Two battery packs ride on the roof of a drone's spray tank, and this tray keeps them in place. Each pack is 76 mm wide, 190 mm long and 62 mm high and weighs 1.95 kg; they lie side by side, 1 mm apart, on a 5 mm rubber pad. From the tray's centre, four M5 threads stand at x = ±62, y = ±80 mm and hold it 7.5 mm above the tank's roof. Two 20 mm straps at y = ±45 mm go round packs and tray. Rubber tape 1 mm thick shields the packs from any metal at their sides. In a 3 g landing the packs press down with 115 N. They are lifted slightly and drawn out rearwards, with 19 mm free above them, but only 7 mm above their outer edges, where the leg brackets reach in. Spray mist reaches everything. 200 trays a year.

Straps hold the packs down, so the tray only has to stop them sliding and carry 115 N. Bent sheet does that: 5052-H32, 1.52 mm thick, laser-cut and folded. This alloy bends well and resists the mist.

The space inside is 156 × 193 mm. Packs of 153 × 190 mm with tape on all sides leave 1 mm of play each way. The four lips stand 12.5 mm above the tray's underside. With the pad in place they overlap the packs by 6 mm, so a lift of just over 6 mm clears them. That leaves 1 mm under the leg brackets, so the lips must not be made higher.

Each lip stops 4 mm short of the corners. The corners stay open and need no welding, and water runs out there. The four screw holes are 5.5 mm. Six windows of 40 × 36 mm take out about 34 g.

CAD program (CadQuery, mm):

```python
"""Battery tray. Two channels that cross, so that the corners stay open."""

import cadquery as cq

CLEAR = {3: 3.4, 4: 4.5, 5: 5.5, 6: 6.6}
BEAD_YS = (-80, 80)
TRAY_T, TRAY_W, TRAY_L, TRAY_LIP, TRAY_NOTCH = 1.52, 156, 193, 12.5, 4  # a lip on each side holds the packs in place
TRAY_SCREWS = [(x, y) for x in (-62, 62) for y in BEAD_YS]
TRAY_WINDOWS, TRAY_WINDOW = [(x, y) for x in (-34, 34) for y in (-48, 0, 48)], (40, 36)


def channel(plane, across, along_it):
    w, t = across / 2, TRAY_T
    return (
        cq.Workplane(plane)
        .moveTo(-w - t, TRAY_LIP)
        .lineTo(-w - t, 2 * t)
        .tangentArcPoint((-w + t, 0), relative=False)
        .lineTo(w - t, 0)
        .tangentArcPoint((w + t, 2 * t), relative=False)
        .lineTo(w + t, TRAY_LIP)
        .lineTo(w, TRAY_LIP)
        .lineTo(w, 2 * t)
        .tangentArcPoint((w - t, t), relative=False)
        .lineTo(-w + t, t)
        .tangentArcPoint((-w, 2 * t), relative=False)
        .lineTo(-w, TRAY_LIP)
        .close()
        .extrude(along_it / 2 - TRAY_NOTCH, both=True)
    )


def tray_holes(screw_hole):
    screws = cq.Workplane("XY").pushPoints(TRAY_SCREWS).circle(screw_hole / 2).extrude(TRAY_T)
    windows = (
        cq.Workplane("XY")
        .pushPoints(TRAY_WINDOWS)
        .rect(*TRAY_WINDOW)
        .extrude(TRAY_T)
        .edges("|Z")
        .fillet(8)
    )
    return screws.union(windows)


tray = (
    channel("XZ", TRAY_W, TRAY_L)
    .union(channel("YZ", TRAY_L, TRAY_W))
    .cut(tray_holes(CLEAR[5]))
)

result = tray
```
